Needed: 1,200 a year of the bumper that meets the wall first when a small indoor drone drifts into it. Datum: motor axis, z = 0 at the tops of three support ribs.
- The ribs end at radius 48.6 mm, 65° apart, and are 2.7 mm thick radially. Each carries a tenon 3.8 x 2.3 mm, 1.6 mm high, long side along the circle, its tip chamfered by 0.3 mm, in glass-filled nylon 6.
- The propeller inside has a radius of 37.6 mm, and its blades stay 1.7 mm or more below z = 0.
- The aircraft's size limits leave 63 mm outward from the axis and 11.9 mm upward.
- The next motor is 99 mm away and has a bumper too.
- One bumper may take a 319 g aircraft at 1 m/s: 0.16 J.
- It must stay on for good, with no loose hardware near the blades.
- Tooling is limited to moulds without moving cores.

No loose hardware means a welded joint, so the rail is moulded in the ribs' own nylon, PA6-GF30. It parts flat at half height and needs no moving core.

The rail is an arc of 49 mm radius, 3.4 mm wide and 2.6 mm high, spanning only the 130° between the outer ribs. A full ring would reach 50.7 mm and run into the next one, 99 mm away. Its inner edge stands 9.7 mm outside the blades, or 7.7 mm at the bosses, and its edges are rounded by 0.5 mm.

A 6.5 mm boss at each rib gives the joint walls. Its mortise starts with a guide 0.4 mm deep and 0.05 mm a side wider than the tenon. Below that it is 0.2 mm a side too small, so ultrasonic welding melts a shear joint all round. The mortise is 2 mm deep for a 1.6 mm tenon, and the last 0.4 mm is a well for the melt.

CAD program (build123d, mm):

```python
"""Guard rail. About the motor's axis, the undersides of its three bosses on z = 0."""

from build123d import *

RAIL_R = 49
RAIL_W = 3.4
RAIL_H = 2.6
RAIL_BOSS = 6.5
RAIL_BOSS_H = 2.8
RIB_SPREAD = 65
RIB_R = 48.6
GUARD_BLEND = 1.2
TENON = (3.8, 2.3)
TENON_H = 1.6
WELD_SHEAR, WELD_PLAY, WELD_GUIDE, WELD_WELL = 0.2, 0.05, 0.4, 0.4  # ultrasonic shear joint: interference and the guide's play a side, depths of the guide and of the well for the melt
UP = (Align.CENTER, Align.CENTER, Align.MIN)


def level(z):
    return Plane.XY.offset(z)


def rib_places(radius=0.0):
    return PolarLocations(radius, 3, 180 - RIB_SPREAD, 2 * RIB_SPREAD, endpoint=True)


with BuildPart() as rail:
    with BuildSketch(level(RAIL_BOSS_H)) as bow:
        SlotArc(CenterArc((0, 0), RAIL_R, 180 - RIB_SPREAD, 2 * RIB_SPREAD, mode=Mode.PRIVATE), RAIL_W)
        with rib_places(RIB_R):
            Circle(RAIL_BOSS / 2)
        fillet(bow.vertices().filter_by(lambda v: abs(abs(Vector(v).length - RAIL_R) - RAIL_W / 2) < 0.001), GUARD_BLEND)
    extrude(amount=-RAIL_H)
    fillet(rail.edges().filter_by(Plane.XY), 0.5)
    with rib_places(RIB_R):
        Cone(RAIL_BOSS / 2 - 0.7, RAIL_BOSS / 2 - 0.55, RAIL_BOSS_H - RAIL_H, align=UP)
    # Mortises as moulded: each tenon stands in the guide, on the step, and melts its way 1.1 further until the boss meets the rib
    for wider, depth in ((WELD_PLAY, WELD_GUIDE), (-WELD_SHEAR, TENON_H + WELD_WELL)):
        with BuildSketch():
            with rib_places(RIB_R):
                SlotOverall(TENON[0] + 2 * wider, TENON[1] + 2 * wider, rotation=90)
        extrude(amount=depth, mode=Mode.SUBTRACT)

result = rail.part
```
